Background: each of the two short slides that move a laser cutting head has a servo at the end of its ball screw. This piece holds the servo in line with the screw. The screw's thrust goes into its own bearing, not here.

From the motor's axis, seen along it:
- The slide's base ends in a flat face 180 mm wide, from 28 to 48 mm below the axis, with M8 threads at ±60 mm, 38 mm below.
- Servo: 80 mm square flange 8 mm thick, 70 mm pilot, four holes for M6 on a 90 mm circle. It weighs up to 3.1 kg, is 180 mm long and gives 7.2 N m at peak.
- Leads of 4 mm from two switches pass at ±46.5 mm, 21 mm below.
- A folding bellows, 180 mm wide and reaching 26.5 mm above the axis, ends on the inner side.
- One of the two slides is carried by the other, so keep it light. 120 a year.

Loads are small. The motor's overhang at 1 g sideways plus its weight makes about 4 N m, and over the 110 mm of width left beside the pilot that is about 1 MPa. Thickness is therefore set by threads: the M6 screws pass the 8 mm flange and get 12 mm of grip, twice their diameter, which suits 6061 aluminium. At 15 mm the plate also stays stiff enough to keep the shaft true.

The blank is laser cut from 15 mm plate and drilled. Only the 70 mm pilot is bored, because it centres the motor in the plate; the plate's flat faces keep the motor square. Two 9 mm holes take the M8 screws into the base, and their play lets the fitter centre the motor on the screw before tightening.

Up to 27 mm above the axis the plate keeps the full 180 mm, so the bellows has an edge to stick to all round. Above that it tapers to 88 mm at the top, 48 mm above the axis. Two 5.5 mm holes pass the switch leads.

CAD program (CadQuery, mm):

```python
"""Slide motor plate."""

import cadquery as cq

CLEAR = {3: 3.4, 4: 4.5, 5: 5.5, 6: 6.6, 8: 9, 10: 11, 12: 13.5, 16: 17.5}
GUIDES = {  # rail: width, height, screw, hole pitch, counterbore depth; block: width, length, height, hole spacing along and across, screw
    30: (28, 26, 8, 80, 12, 60, 97, 45, 40, 40, 8),
    20: (20, 17.5, 5, 60, 8.5, 44, 77, 30, 36, 32, 5),
    "20 long": (20, 17.5, 5, 60, 8.5, 44, 98, 30, 50, 32, 5),
}
SERVOS = {  # flange, pilot, bolt circle, screw, flange thickness, shaft, shaft length, body length
    "2.9 kW": (180, 114.3, 200, 12, 18, 35, 65, 225),
    "1.8 kW": (130, 110, 145, 8, 12, 22, 50, 230),
    "750 W": (80, 70, 90, 6, 8, 19, 35, 140),
    "750 W brake": (80, 70, 90, 6, 8, 19, 35, 180),
}
LIMIT_SWITCH, SENSING_GAP = (14, 26, 14), 1.5  # of a range of 4
SLIDE_HALF = 90
SLIDE_T = 20
RISER = 25
SLIDE_GAP = RISER + GUIDES[20][7]
SCREW_Z = 28
NUT_BLOCK = (76, 50, 44)
MOTOR_PLATE = (2 * SLIDE_HALF, 76)
MOTOR_PLATE_T = 15
MOTOR_PLATE_SCREWS = 60
SWITCH_AT = [(side * ((NUT_BLOCK[0] + LIMIT_SWITCH[0]) / 2 + SENSING_GAP), side * 146) for side in (-1, 1)]  # they sense the nut block

NUT_BLOCK_TOP = SLIDE_GAP - SCREW_Z


def make_slide_motor_plate():
    """z is the motor's axis; y = 0 on the screw's axis."""
    low, half, top = -SCREW_Z - SLIDE_T, MOTOR_PLATE[0] / 2, MOTOR_PLATE[1] - SCREW_Z
    _, pilot, bolt_circle, *_ = SERVOS["750 W"]
    plate = (
        cq.Workplane("XY")
        .polyline([(-half, low), (half, low), (half, NUT_BLOCK_TOP), (44, top), (-44, top), (-half, NUT_BLOCK_TOP)])
        .close()
        .extrude(MOTOR_PLATE_T)
    )
    plate = plate.edges("|Z and (<X or >X)").fillet(4)
    plate = plate.edges("|Z and >Y").fillet(8)
    return (
        plate
        .pushPoints([(x, LIMIT_SWITCH[2] / 2 - SCREW_Z) for x, _ in SWITCH_AT])
        .circle(CLEAR[5] / 2)
        .cutThruAll()
        .pushPoints([(0, 0)])
        .circle(pilot / 2)
        .cutThruAll()
        .pushPoints([(0, 0)])
        .polarArray(bolt_circle / 2, 45, 360, 4)
        .circle(6 / 2)
        .cutThruAll()
        .pushPoints([(x, -SCREW_Z - SLIDE_T / 2) for x in (-MOTOR_PLATE_SCREWS, MOTOR_PLATE_SCREWS)])
        .circle(CLEAR[8] / 2)
        .cutThruAll()
    )


result = make_slide_motor_plate()
```
